Horizontal blade of a 3 lb combat robot, turning clockwise seen from above. Distances in mm from its axis, heights from the floor.
- Hub: 20.95 spigot under a 40 mm flange whose underside is at 10. Six M4 screws from below on a 32 circle.
- The blade must come off past a 20 mm axle head.
- Nothing, screw heads included, below 5.
- Tyres stand 83.5 to each side; their fronts are 19.5 ahead. Reach at least 50 past them.
- Speed: 9,870 rpm, up to 11,200 on a full charge. The robot closes at 3.3 m/s, and we want the deepest bite.
- Hit: 3,200 N at the tip, against the rotation.
- A lock pin with a 6.1 tip enters the blade 51 from the axis.
- Unbalance below 10 g mm.
- 100 a year, edges that survive steel.

At 3.3 m/s and 9,870 rpm the robot advances 20 mm per turn. One tooth can use all of that, so I take a single arm with a counterweight opposite. The tooth sweeps a 79 mm radius, 4.5 mm clear of the tyres.

The blade is laser-cut from 4 mm wear plate of 450 HB, hard as sold, which saves a heat treatment. The 21 mm bore and countersinks are machined together afterwards. Screw heads sit flush, so nothing hangs below the blade.

The arm's back has four hooked serrations. The weakest section runs through two screw holes beside the hub. There, 3,200 N x 69 mm on about 640 mm³ gives roughly 345 MPa, far below yield.

The counterweight is a 58 mm radius fan with a curved window that trims its mass. Two 6.3 mm holes take the lock pin; a third, 8.3 mm, corrects the balance. I estimate 6 g mm left over, to be checked on a balancer.

The model, in CadQuery:

```python
"""Blade. Single tooth along +x, counterweight behind; it turns clockwise seen from above. Its underside is z = 0, 6 mm above the floor."""

import math
import cadquery as cq

M4_HOLE = 4.5
BLADE_T = 4
ARM_HALF, ARM_FLARE_X = 14.5, 56
TIP, CROWN, HEEL = (77, -17.5), (72, 3), (62, 20)
SERRATIONS, SERRATION_PITCH, GULLET_R = 4, 10.5, 2.5
FAN_R, FAN_HALF, FAN_ROOT = 58, 72, (-10, 16)
BLADE_BOSS_R = 22
WINDOW_R, WINDOW_W, WINDOW_FROM, WINDOW_SPAN = 38, 20, 151, 58  # balances the blade
LOCK_R, LOCK_HOLES, LOCK_HOLE_D = 51, 3, 6.3
TRIM_HOLE_D = 8.3  # the blade's third hole is wider, for its balance
BOLT_PCD = 32
BOLTS = 6
SINK_D = 9.2
BLADE_BORE = 21


def polar(r, degrees):
    return r * math.cos(math.radians(degrees)), r * math.sin(math.radians(degrees))


drilled = True

corner = polar(FAN_R, 180 - FAN_HALF)
outline = (
    cq.Workplane("XY")
    .moveTo(corner[0], -corner[1])
    .lineTo(FAN_ROOT[0], -FAN_ROOT[1])
    .lineTo(0, -ARM_HALF)
    .lineTo(ARM_FLARE_X, -ARM_HALF)
    .tangentArcPoint(TIP, relative=False)
    .threePointArc(CROWN, HEEL)
)
for k in range(SERRATIONS):
    x = HEEL[0] - k * SERRATION_PITCH
    gullet = (x - GULLET_R, HEEL[1] - 2 * GULLET_R)
    outline = outline.radiusArc(gullet, 1.6 * GULLET_R).radiusArc((x - SERRATION_PITCH, HEEL[1]), SERRATION_PITCH)
outline = (
    outline.lineTo(0, ARM_HALF)
    .lineTo(*FAN_ROOT)
    .lineTo(*corner)
    .threePointArc((-FAN_R, 0), (corner[0], -corner[1]))
    .close()
)

window_in, window_out = WINDOW_R - WINDOW_W / 2, WINDOW_R + WINDOW_W / 2
window_mid, window_to = WINDOW_FROM + WINDOW_SPAN / 2, WINDOW_FROM + WINDOW_SPAN
window = (
    cq.Workplane("XY")
    .moveTo(*polar(window_out, WINDOW_FROM))
    .threePointArc(polar(window_out, window_mid), polar(window_out, window_to))
    .tangentArcPoint(polar(window_in, window_to), relative=False)
    .threePointArc(polar(window_in, window_mid), polar(window_in, WINDOW_FROM))
    .tangentArcPoint(polar(window_out, WINDOW_FROM), relative=False)
    .close()
    .extrude(BLADE_T)
)

blade = (
    outline.extrude(BLADE_T)
    .union(cq.Workplane("XY").circle(BLADE_BOSS_R).extrude(BLADE_T))
    .cut(window)
    .cut(cq.Workplane("XY").circle(BLADE_BORE / 2).extrude(BLADE_T))
)
for k, d in enumerate((LOCK_HOLE_D, TRIM_HOLE_D, LOCK_HOLE_D)):  # the narrow ones take the safety pin
    x, y = polar(LOCK_R, k * 360 / LOCK_HOLES)
    blade = blade.cut(cq.Workplane("XY").center(x, y).circle(d / 2).extrude(BLADE_T))

if drilled:
    blade = (
        blade.faces("<Z")
        .workplane(origin=(0, 0, 0))
        .polarArray(BOLT_PCD / 2, 0, 360, BOLTS)
        .cskHole(M4_HOLE, SINK_D, 90)
    )

result = blade
```
